This is the electromagnet's body in a spring-applied brake. Datum: its seat on the motor's rear cover.

- Cover: a 112.1 mm recess, with four M3 screws on a 63 mm circle at 45° that reach 6.5 mm in.
- A 47 mm bearing reaches 1 mm into the middle from the seat's side.
- Armature: a steel ring, 48 to 112 mm. It rests 15 mm above the seat and is pulled 0.2 mm toward it.
- Eight springs push it away: 7 mm across, 69 N each at a length of 11.7 mm with the brake on.
- Coil: 68.4 to 96.6 mm in diameter, 10 high, 370 ampere-turns. Its two 1.3 mm leads leave at the top (90°).
- Six posts on a 104 mm circle, every 60° from 0°, stand on the face that pulls; their M3 screws reach 5.8 mm in.

The brake slips at 17 N m. We make 20,000 a year.

The body has to lead flux round the coil, so it is soft iron. A ring with one deep groove is a good shape for pressing and sintering; turning it from solid would waste the groove. Holes are drilled afterwards, and the pole faces are ground because the gap is only 0.2 mm.

Its height is 14.8 mm, the armature's 15 less the gap. The groove runs from 68 to 97 mm, 10.3 deep, so the coil stays below the face. Under it lies a 4.5 mm floor, which carries the flux from one pole to the other.

The 48 mm bore clears the bearing by 0.5 mm all round. The inner pole is 10 mm wide and holds eight spring pockets, 7.3 across and 11.5 deep, which fit the springs' length with the gap open. They sit 22.5° to either side of the cover's screws. The outer pole takes the posts' threads, and a 7 x 2.6 mm notch at the top for the leads.

The model, in FreeCAD:

```python
"""Brake magnet."""

import math

import FreeCAD as App
import Part
from FreeCAD import Vector

BRAKE_D = 112
BRAKE_BORE = 48
BRAKE_HEIGHT = 14.8
COIL_GROOVE = (68, 97, 10.3)
BRAKE_NOTCH, BRAKE_SCREW_CIRCLE = (7, 2.6), 63
SPRINGS, SPRING_CIRCLE, SPRING_POCKET_D, SPRING_POCKET = 8, 58, 7.3, 11.5
SPACER_CIRCLE = 104
SPACER_ANGLES = range(0, 360, 60)
METRIC = {2: (0.4, 1.6, 2.4, 3.8, 2, 1.5), 2.5: (0.45, 2.05, 2.9, 4.5, 2.5, 2), 3: (0.5, 2.5, 3.4, 5.5, 3, 2.5),
          4: (0.7, 3.3, 4.5, 7, 4, 3), 6: (1, 5, 6.6, 10, 6, 5)}
BRAKE_TAP = (3, 7.5, 9)


def polar(radius, angle):
    return radius * math.cos(math.radians(angle)), radius * math.sin(math.radians(angle))


def circle_of(diameter, angles):
    return [polar(diameter / 2, a) for a in angles]


def lean(height, angle):
    return abs(height) * math.tan(math.radians(angle))


DIAGONALS = (45, 135, 225, 315)
BRAKE_POINTS = circle_of(BRAKE_SCREW_CIRCLE, DIAGONALS)
SPACER_POINTS = circle_of(SPACER_CIRCLE, SPACER_ANGLES)
SPRING_POINTS = circle_of(SPRING_CIRCLE, [360 / SPRINGS * (k + 0.5) for k in range(SPRINGS)])


def annulus(bore, outside, height, z=0):
    base = Vector(0, 0, z)
    return Part.makeCylinder(outside / 2, height, base).cut(Part.makeCylinder(bore / 2, height, base))


def discs(points, d, height, z=0):
    return [Part.makeCylinder(d / 2, height, Vector(x, y, z)) for x, y in points]


def tapped(d, thread, drilled):
    """A blind tapped hole with its drill point; the mouth is at z = 0."""
    core = METRIC[d][1] / 2
    tip = lean(core, 31)
    return Part.makeCylinder(d / 2, thread, Vector(0, 0, -thread)).multiFuse([
        Part.makeCylinder(core, drilled - thread, Vector(0, 0, -drilled)),
        Part.makeCone(0, core, tip, Vector(0, 0, -drilled - tip)),
    ]).removeSplitter()


def brake_magnet_blank():
    blank = annulus(BRAKE_BORE, BRAKE_D, BRAKE_HEIGHT)
    return blank.cut(annulus(*COIL_GROOVE, BRAKE_HEIGHT - COIL_GROOVE[2]))


magnet = brake_magnet_blank()
magnet = magnet.cut(discs(SPRING_POINTS, SPRING_POCKET_D, SPRING_POCKET, BRAKE_HEIGHT - SPRING_POCKET))

notch_length = (BRAKE_D - COIL_GROOVE[1]) / 2 + 2
magnet = magnet.cut(Part.makeBox(
    BRAKE_NOTCH[0], notch_length, BRAKE_NOTCH[1],
    Vector(-BRAKE_NOTCH[0] / 2, (BRAKE_D + COIL_GROOVE[1]) / 4 - notch_length / 2, BRAKE_HEIGHT - BRAKE_NOTCH[1])))

hole = tapped(*BRAKE_TAP)
upturned = hole.rotated(Vector(0, 0, 0), Vector(1, 0, 0), 180)
magnet = magnet.cut([hole.translated(Vector(x, y, BRAKE_HEIGHT)) for x, y in SPACER_POINTS]
                    + [upturned.translated(Vector(x, y, 0)) for x, y in BRAKE_POINTS])

result = magnet.removeSplitter()
Part.show(result)
```
